Background: a small planetary gearbox in a vehicle's wheel has three planet gears, each turning on a fixed pin. This part is the bearing between gear and pin.

- The gear is hardened steel, 9.4 mm wide, with a 12.00 mm bore.
- The pin is a hardened dowel, 8 mm m6 (8.006 to 8.015). It ends 1 mm short of one of the walls beside the gear.
- Walls on either side of the gear stand 10.8 mm apart. The gear's own faces mustn't rub on them.
- At peak the pin carries 320 N; the gear turns on it at about 205 rpm at full speed.
- Grease is shut in for life.
- Thirty a year.

With 320 N on 8 mm of pin and about 9 mm of bearing length, the pressure is only some 4 MPa, and the sliding speed is 0.09 m/s. A plain bush handles that easily in the 2 mm between pin and gear, so I turn it from phosphor bronze.

The outside is 12.03 mm, a 0.03 mm press fit in the gear. Pressing closes the bore by about 0.025 mm. I therefore make it 8.08 mm, which leaves at least 0.04 mm of play on the largest pin.

It is 10 mm long, 0.6 more than the gear, and stands out 0.3 mm at each face. Bronze then takes any rubbing on the walls instead of the gear's teeth, and 0.8 mm of end play remains. All edges have 0.3 mm chamfers, which help it start into the gear.

The part in CadQuery (millimetres):

```python
"""Planet bush."""

import cadquery as cq

BUSH_GRIP = 0.03
GEAR_W = 10
BUSH_OD = 12
BUSH_BORE = 8.08

bush = (
    cq.Workplane("XY")
    .circle((BUSH_OD + BUSH_GRIP) / 2)
    .circle(BUSH_BORE / 2)
    .extrude(GEAR_W)
    .faces("<Z or >Z")
    .edges()
    .chamfer(0.3)
)

result = bush
```
